The track of a motorcycle carrier is made in two halves that meet at the middle, and the wheels' weight tries to open that joint at the top. Design the tie that holds it shut. It runs along the top of a pair of rails, each 25 mm wide, and is fixed by an upright M10 bolt 360 mm either side of the joint. At the middle it passes over a spacer 46 mm long and 50 mm high, and presses it down on the rail ends. Strapped down, a bike can put about 11 kN of pull in the tie. The bolts are tightened lightly and carry in shear, so slack at them lets the track droop. There are two ties per carrier, 8,000 a year, and they stay outdoors.

A tie needs area, not depth, so flat bar will do: 25 mm wide like the rails, 5 mm thick, in S235. The bolt holes are 10.5 mm to keep slack small, which leaves 14.5 x 5 = 72.5 mm² beside them. At 11 kN that is 152 MPa against a yield of 235. Bending at the crown comes on top; I estimate up to 208 MPa there with the loosest holes, which is to be tested.

The bar rises 50 mm from each foot to a flat crown over the spacer. The feet are flat for only about 33 mm, so the rise begins 13 mm from the bolt's centre and the pull cannot prise the foot up.

All four bends share a 30 mm radius, so one brake tool makes them. The bar is bent first and drilled afterwards, which keeps the holes 720 mm apart. It is powder coated after the spacer is welded on.

The model, in FreeCAD:

```python
"""Bridge strap."""

import math

import FreeCAD as App
import Part
from FreeCAD import Vector

RAIL_H = 50
BAR_W, BAR_T = 25, 5
CLOSE_HOLE = 10.5  # ISO 273 fine series, where an M10 shank carries the track in shear
STRAP_BOLT_Y = 360
CROWN = 50
STRAP_LENGTH, STRAP_BEND = 760, 30
STRAP_FOOT = 35  # the strap rises right beside the bolt's head, so its pull can't prise the foot up
STRAP_RUN = (STRAP_LENGTH - CROWN) / 2 - STRAP_FOOT

slope = math.atan2(RAIL_H, STRAP_RUN)
crown_x, foot_x = CROWN / 2, CROWN / 2 + STRAP_RUN

# the corners of the two faces lie this far either side of the mid-line's corner
mitre = BAR_T / 2 * math.tan(slope / 2)

outline = [
    (-STRAP_LENGTH / 2, 0),
    (-foot_x + mitre, 0),
    (-crown_x + mitre, RAIL_H),
    (crown_x - mitre, RAIL_H),
    (foot_x - mitre, 0),
    (STRAP_LENGTH / 2, 0),
    (STRAP_LENGTH / 2, BAR_T),
    (foot_x + mitre, BAR_T),
    (crown_x + mitre, RAIL_H + BAR_T),
    (-crown_x - mitre, RAIL_H + BAR_T),
    (-foot_x - mitre, BAR_T),
    (-STRAP_LENGTH / 2, BAR_T),
]
points = [Vector(x, -BAR_W / 2, z) for x, z in outline]
profile = Part.Face(Part.makePolygon(points + points[:1]))
strap = profile.extrude(Vector(0, BAR_W, 0))


def bend_edges(shape, heights):
    """The edges across the strap at its bends, at the given heights."""
    edges = []
    for edge in shape.Edges:
        c = edge.CenterOfMass
        across = abs(c.y) < 0.01 and abs(c.x) < foot_x + 1
        if across and any(abs(c.z - z) < 0.01 for z in heights):
            edges.append(edge)
    return edges


# inside of the bends, then outside
strap = strap.makeFillet(STRAP_BEND - BAR_T / 2, bend_edges(strap, (BAR_T, RAIL_H)))
strap = strap.makeFillet(STRAP_BEND + BAR_T / 2, bend_edges(strap, (0, RAIL_H + BAR_T)))

holes = [
    Part.makeCylinder(CLOSE_HOLE / 2, BAR_T, Vector(x, 0, 0))
    for x in (-STRAP_BOLT_Y, STRAP_BOLT_Y)
]

result = strap.cut(holes)
Part.show(result)
```
